A toy robot hand has a stiff thumb that swings across the palm to meet the curling fingers. It should look jointed. 100 a year.

Datum: the swing axis, Z up from the palm's flat side; the thumb hangs below. X is the way it points, Y is square to both.
- Bearing: a plain bore of 12.4 mm, Z 0 to 11.6, opening at 45° to 14.8 mm at Z 0. The thumb enters from below and must not pass through.
- A gear rests on its upper end at Z 11.9 and swings it 47°. The gear's peg is 5.5 mm in diameter and 18 mm long. Its key is 1.6 mm wide, reaches 4.1 mm toward −X and is 8 mm long at its outer edge, below which it runs out at 45° into the peg.
- A 2 × 8 mm pin along X, at Y −0.6, Z −3.9, locks the peg and must stay in.
- The pad's centre should lie 20 to 35 mm out from the axis and 25 to 40 mm below the palm.
- Force at the pad: up to 7 N sideways.

The bearing has to run true, so I print the piece in PLA standing on the end of its journal, which then comes out round. The bent part above it stands on support. The layers lie across the root this way, but the load allows it: 7 N at 31 mm below the palm is 217 N mm, or about 1.4 MPa on a 10 × 10 mm section with the socket in it. The pad's 26 mm reach also twists the root with 182 N mm, or about 0.94 MPa of shear. Together they make a pull of about 1.9 MPa at worst, on a slant through the layers, which is still little for PLA.

The journal is 12.1 mm, with 0.3 mm of play. A 15.6 mm collar seats in the bore's 45° mouth and stops the thumb from passing through. The socket is 5.7 mm wide, with a keyway at the back.

The locking pin slides in from a 3 mm hole in the root and stops on a blind end. The hole's floor is then melted over it.

Below the collar the thumb leans 20°, and a round knuckle and two blocks, each bent further, give it three apparent segments. The blocks are 10 mm wide. The pad's centre lies about 26 mm out and 31 mm down.

The part in build123d (millimetres):

```python
"""Thumb. One rigid piece shaped as three bent segments; the journal stands on Z = 0."""

import cmath
import math
from build123d import *

SEAT_GAP = 0.1  # on each side, between printed pieces that are pushed together
LEAD = 0.3
RUN_HOLE = 2.05  # drilled; every pin slides in by hand, and lies captive between two closed ends
DRILL_POINT = 0.3  # length of a drill's point over its diameter
THUMB_PIN_L = 8
END_GAP = 0.15  # at each end of a pin
RIB_W, RIB_H = 4.6, 1.1
PAD_EDGE = 0.4
KEYHOLE_D = 5
KEYHOLE_W = 1.8
KEYHOLE_H = 6  # the keyhole's depth
GEAR_Z = 11.9
DIMPLE_D = 3
JOURNAL_D = 12.1
COLLAR_D = 15.6
COLLAR_H = 2
SEAT = 1.2
PEG_D, PEG_L, PEG_NOSE = 5.5, 18, 0.8  # the peg reaches down to the hole in the thumb's root
PEG_KEY, PEG_KEY_L = (1.6, 4.1), 8
THUMB_W, THUMB_LEAN, THUMB_OFFSET = 10, 20, -5.5
THUMB_ROOT = [(-5.8, 0), (-4, -12.4, 2), (-0.4, -14, 3.6), (3, -12.6, 3), (4.6, 0)]
THUMB_KNUCKLE, THUMB_KNUCKLE_D, THUMB_KNUCKLE_FLAT = (1.6, -17.6), 10.6, 3.6
THUMB_MID, THUMB_MID_SIZE, THUMB_MID_BEND = (7.2, -24.6), (15, 10.6, 3), 35
THUMB_PAD, THUMB_PAD_SIZE, THUMB_PAD_BEND = (25.8, -31.4), (17.4, 9.6, 4.4), 74
THUMB_DIMPLE = (-4.8, -0.6, -3.9)
THUMB_CAP_X = -THUMB_PIN_L / 2 - END_GAP  # that pin lies between a blind end and a staked cap
THUMB_RIM_X = THUMB_DIMPLE[0] - (THUMB_CAP_X - THUMB_DIMPLE[0]) * RUN_HOLE ** 2 / (DIMPLE_D ** 2 - RUN_HOLE ** 2)  # the floor as printed, before the hot tip sinks it
THUMB_MID_RIB, THUMB_NOTCH = (6, 1.8), (1.6, 1.8)
THUMB_NECK_W, THUMB_NECK_L = 6.6, 16
ALONG_Y = dict(dir=(0, 1, 0))
LOW = (Align.CENTER, Align.CENTER, Align.MIN)
HIGH = (Align.CENTER, Align.CENTER, Align.MAX)


def side(y):
    """The plane of a side view (X, Z) at y."""
    return Plane.XZ.offset(-y)


def outline(plane, *corners):
    """A closed outline, counter-clockwise through points (u, v) and round circles (u, v, r); a negative r is a hollow."""
    spots = [(complex(*c[:2]), c[2] if len(c) > 2 else 0) for c in corners]
    ahead = spots[1:] + spots[:1]
    normals = [(q - p) / abs(q - p) * cmath.exp(-1j * math.acos((r - s) / abs(q - p))) for (p, r), (q, s) in zip(spots, ahead)]
    uv = lambda c: (c.real, c.imag)
    with BuildSketch(plane) as sketch:
        with BuildLine():
            for (p, r), (q, s), before, n in zip(spots, ahead, normals[-1:] + normals, normals):
                if r:
                    sweep_by = math.copysign(cmath.phase(n / before if r > 0 else before / n) % math.tau, r)
                    ThreePointArc(uv(p + r * before), uv(p + r * before * cmath.exp(0.5j * sweep_by)), uv(p + r * n))
                Line(uv(p + r * n), uv(q + s * n))
        make_face()
    return sketch.sketch


def block(x, y, z):
    """A box between the pairs x, y and z."""
    return Solid.make_box(*(abs(b - a) for a, b in (x, y, z)), Plane(tuple(min(pair) for pair in (x, y, z))))


def bore(at, y0, y1, d, lead=LEAD, blind=False):
    """A pivot hole along Y, entered at y0 through a lead-in; a blind one ends in the drill's point."""
    r, depth = d / 2, abs(y1 - y0)
    mouth = Plane((at[0], y0, at[1]), x_dir=(0, math.copysign(1, y1 - y0), 0), z_dir=(1, 0, 0))
    with BuildPart() as hole:
        revolve(outline(mouth, (0, 0), (depth + blind * DRILL_POINT * d, 0), (depth, r), *dict.fromkeys([(lead, r), (0, r + lead)])), Axis(mouth.origin, mouth.x_dir))
    return hole.part


def shaft(start, direction, d, length):
    """A plain cylinder from a point."""
    return Solid.make_cylinder(d / 2, length, Plane(start, z_dir=direction))


def plate(profile, y0, y1, edge, faces=slice(-1, None)):
    """A side profile from y0 to y1, with the rim of its outer face rounded."""
    with BuildPart() as part:
        extrude(outline(side(y0), *profile), y1 - y0, **ALONG_Y)
        fillet([e for f in part.faces().filter_by(Axis.Y).sort_by(Axis.Y)[faces] for e in f.edges()], edge)
    return part.part


def rib(x0, x1, z, width=RIB_W, height=RIB_H):
    """The half-round rib on a segment's back."""
    with BuildPart() as part:
        with BuildSketch(Plane.YZ.offset(x0)):
            with BuildLine():
                ThreePointArc((-width / 2, z), (0, z + height), (width / 2, z))
                Line((width / 2, z), (-width / 2, z))
            make_face()
        extrude(amount=x1 - x0)
    return part.part


def peg(grow=0.0):
    """The segment gear's peg or its socket, down from Z = 0, the key toward the back of the thumb."""
    r, (key_w, key_reach) = (PEG_D + grow) / 2, PEG_KEY
    nose = r - PEG_NOSE if grow else PEG_NOSE  # the socket ends in a 45 degree roof
    end = PEG_NOSE - PEG_L - grow
    with BuildPart() as part:
        revolve(outline(Plane.XZ, (0, end - nose), (r - nose, end - nose), (r, end), (r, 0), (0, 0)), Axis.Z)
        low = -PEG_KEY_L - 3 * grow
        extrude(outline(side(0), (-key_reach - grow, low), (0, low - key_reach), (0, 0), (-key_reach - grow, 0)), (key_w + grow) / 2, both=True)
    return part.part


def thumb_segment(size):
    """A rounded block along X, with softened sides."""
    length, height, r = size
    x, z = length / 2 - r, height / 2 - r
    return plate([(-x, -z, r), (x, -z, r), (x, z, r), (-x, z, r)], -THUMB_W / 2, THUMB_W / 2, PAD_EDGE, slice(None))


staked = True  # as finished, with the pin shut in; set it to False for the print, which leaves the pin's way in open

r, collar_r = JOURNAL_D / 2, COLLAR_D / 2
place = lambda at, bend: Pos(at[0], THUMB_OFFSET, at[1]) * Rot(0, 90 - bend, 0) * Rot(180, 0, 0)
height, (x, y, z) = THUMB_PAD_SIZE[1], THUMB_DIMPLE
floor, mouth = (x, THUMB_CAP_X) if staked else (THUMB_RIM_X, THUMB_RIM_X)
with BuildPart() as pad:
    add(thumb_segment(THUMB_PAD_SIZE))
    add(block((-THUMB_NECK_L, 0), (-THUMB_NECK_W / 2, THUMB_NECK_W / 2), (-height / 2, height / 2)))
    add(rib(2.5 - THUMB_NECK_L, 4, height / 2))
    with Locations((2.5 - THUMB_NECK_L, 0, height / 2)):  # the rib starts in a fork
        Box(2 * THUMB_NOTCH[0], THUMB_NOTCH[1], 2 * RIB_H, mode=Mode.SUBTRACT)
    add(block((3 - THUMB_NECK_L, 3), (-KEYHOLE_W / 2, KEYHOLE_W / 2), (-height / 2, KEYHOLE_H - height / 2)), mode=Mode.SUBTRACT)
    with Locations((3, 0, -height / 2)):
        Cylinder(KEYHOLE_D / 2 - 0.5, KEYHOLE_H, align=LOW, mode=Mode.SUBTRACT)
with BuildPart() as middle:
    add(thumb_segment(THUMB_MID_SIZE))
    add(rib(-3.6, 4.2, THUMB_MID_SIZE[1] / 2, *THUMB_MID_RIB))
with BuildPart() as ball:  # the round knuckle between the first two segments
    Sphere(THUMB_KNUCKLE_D / 2)
    split(bisect_by=Plane.XY.offset(THUMB_KNUCKLE_FLAT), keep=Keep.BOTTOM)
with BuildPart() as root:
    add(plate(THUMB_ROOT, -THUMB_W / 2, THUMB_W / 2, PAD_EDGE, slice(None)).moved(Pos(0, 0.4, 0) * Rot(-THUMB_LEAN, 0, 0)))
    split(bisect_by=Plane.XY.offset(-1), keep=Keep.BOTTOM)
with BuildPart() as thumb:
    seat = collar_r - r
    revolve(outline(Plane.XZ, (0, -COLLAR_H - 0.6), (collar_r - 1.4, -COLLAR_H - 0.6), (collar_r, -1.2), (collar_r, SEAT - seat), (r, SEAT), (r, GEAR_Z - 0.5), (r - 0.5, GEAR_Z), (0, GEAR_Z)), Axis.Z)
    add(root.part)
    add(ball.part.moved(place(THUMB_KNUCKLE, THUMB_MID_BEND)))
    add(shaft((floor, y, z), (-1, 0, 0), DIMPLE_D, collar_r + floor), mode=Mode.SUBTRACT)
    add(middle.part.moved(place(THUMB_MID, THUMB_MID_BEND)))
    add(pad.part.moved(place(THUMB_PAD, THUMB_PAD_BEND)))
    add(peg(2 * SEAT_GAP).moved(Pos(0, 0, GEAR_Z)), mode=Mode.SUBTRACT)
    with Locations((0, 0, GEAR_Z)):
        Cone(PEG_D / 2 + SEAT_GAP, PEG_D / 2 + SEAT_GAP + LEAD, LEAD, align=HIGH, mode=Mode.SUBTRACT)
    add(bore((-y, z), mouth, THUMB_PIN_L / 2, RUN_HOLE, 0, blind=True).rotate(Axis.Z, -90), mode=Mode.SUBTRACT)

result = thumb.part
```
